Thumb cap for a toy controller's spring-centred stick; 400,000 a year. All sizes in mm from the stick's pivot, z along the upright lever.

- Lever: 3 across, with a flat 1.0 from its axis, from z 6 to the top at z 12. The cap pushes on, without glue, and must not turn.
- Tilt: 25 degrees in every direction.
- Face of the controller: a spherical seat of radius 12.6 round a 16.8 hole, whose upper edge is at z 9.8. The face should stop the stick at full tilt.
- No gap into the case may show at any tilt.
- Inside: from z -1 upward the stick mechanism stays within a radius of 10.3 about the pivot. Apart from the lever, it reaches z 4.5.
- Thumb: about 1 N sideways at the tip, often with damp skin.

A dome centred on the pivot keeps its gaps at every tilt. Its outer radius of 12.3 mm runs 0.3 mm inside the seat, and a 1.2 mm wall leaves 0.8 mm over the mechanism. The hem's outer edge ends nearly 70 degrees from the axis. At full tilt it still lies at nearly 45 degrees, just past the hole's edge at 42, so the hole stays covered.

The stem is 6.8 mm across. At 25 degrees its side comes within 0.1 mm of the 16.8 mm hole, which then stops it.

The cap is ABS, moulded in one piece. Its socket takes 5.5 mm of the lever, with a flat against turning and small crush flats that take up tolerance. The socket's boss starts at z 6.5, so it clears the mechanism when tilted. Twelve small teeth round the tip, at z 19.5, give a damp thumb something to hold.

CAD program (build123d, mm):

```python
"""Stick cap. Built about the stick's pivot."""

import math
from build123d import *

DRAFT = 1.5
SOCKET_PLAY = 0.03
CRUSH = 0.045
BALL_R = 12.3
BALL_T = 1.2
BALL_SKIRT = 67
HEM = 0.6
STEM_D, STEM_TOP, CROWN_TEETH = 6.8, 19, 12  # width, height of the top, and number of teeth
LEVER_D = 3
LEVER_FLAT = 1
LEVER_TOP = 12
SOCKET_Z = 6.5


def lean(height, angle=DRAFT):
    return height * math.tan(math.radians(angle))


def turned(points, rounds=()):
    """A solid of revolution about z through (radius, z) points; rounds: (index of a point, radius)."""
    with BuildPart() as solid:
        with BuildSketch(Plane.XZ) as half:
            with BuildLine():
                Polyline(*points, close=True)
            make_face()
            for index, radius in rounds:
                fillet(half.vertices().sort_by_distance(points[index])[0], radius)
        revolve(axis=Axis.Z)
    return solid.part


def pad(w, l, z0, z1, r=0, at=(0, 0), angle=DRAFT):
    """A block or pocket, w by l at z0 and smaller toward z1."""
    less = lean(abs(z1 - z0), angle)
    with BuildPart() as solid:
        for z, inset in ((z0, 0), (z1, less)):
            with BuildSketch(Plane.XY.offset(z)), Locations(at):
                if r:
                    RectangleRounded(w - 2 * inset, l - 2 * inset, r - inset)
                else:
                    Rectangle(w - 2 * inset, l - 2 * inset)
        loft(ruled=True)
    return solid.part


def crush_ribs(d, z0, z1, count=3, crush=CRUSH):
    """Flats in the socket for a shaft of d: they take up the tolerance, and spare the boss."""
    with BuildPart() as ribs:
        with BuildSketch(Plane.XY.offset(z0)):
            Circle(d / 2 + 2 * SOCKET_PLAY)
            RegularPolygon(d / 2 - crush, count, major_radius=False, rotation=180 / count, mode=Mode.SUBTRACT)
        extrude(amount=z1 - z0)
    return ribs.solids()


def lever_shape(d, z0, z1):
    """The stick's lever, with the flat that clocks its cap."""
    with BuildPart() as lever:
        with BuildSketch(Plane.XY.offset(z0)):
            Circle(d / 2)
            with Locations((LEVER_FLAT + (d - LEVER_D) / 2, 0)):
                Rectangle(d, d, align=(Align.MIN, Align.CENTER), mode=Mode.SUBTRACT)
        extrude(amount=z1 - z0)
    return lever.part


stem, inner = STEM_D / 2, BALL_R - BALL_T
on = lambda r, angle: (r * math.sin(math.radians(angle)), r * math.cos(math.radians(angle)))
skirt, boss = on(BALL_R, BALL_SKIRT), LEVER_D / 2 + 1.1
with BuildPart() as cap:
    with BuildSketch(Plane.XZ):
        with BuildLine():
            neck, root, hem = (stem, math.sqrt(BALL_R ** 2 - stem ** 2)), (boss, math.sqrt(inner ** 2 - boss ** 2)), (math.sqrt(inner ** 2 - (skirt[1] - HEM) ** 2), skirt[1] - HEM)
            ThreePointArc(skirt, on(BALL_R, 45), neck)
            Polyline(neck, (stem - 0.2, STEM_TOP - 0.6), (stem - 0.7, STEM_TOP), (stem - 1.4, STEM_TOP), (1, STEM_TOP - 0.7), (0, STEM_TOP - 0.8), (0, STEM_TOP - 2.2),
                     (LEVER_FLAT - 0.15, STEM_TOP - 2.2), (LEVER_FLAT - 0.1, LEVER_TOP), (0, LEVER_TOP - 1), (0, SOCKET_Z), (boss - 0.15, SOCKET_Z), root)
            ThreePointArc(root, on(inner, 45), hem)
            Polyline(hem, (skirt[0] + 0.02, hem[1]), skirt)
        make_face()
    revolve(axis=Axis.Z)
    add(lever_shape(LEVER_D + 2 * SOCKET_PLAY, SOCKET_Z, LEVER_TOP), mode=Mode.SUBTRACT)
    add(crush_ribs(LEVER_D, SOCKET_Z + 1, LEVER_TOP, 5))
    add(turned([(0, SOCKET_Z), (LEVER_D / 2 + 0.3, SOCKET_Z), (LEVER_FLAT - 0.2, SOCKET_Z + 1), (0, SOCKET_Z + 1)]), mode=Mode.SUBTRACT)
    with PolarLocations(stem - 1.05, CROWN_TEETH):
        add(pad(1.3, 0.75, STEM_TOP - 0.7, STEM_TOP + 0.5, angle=8))

result = cap.part
```
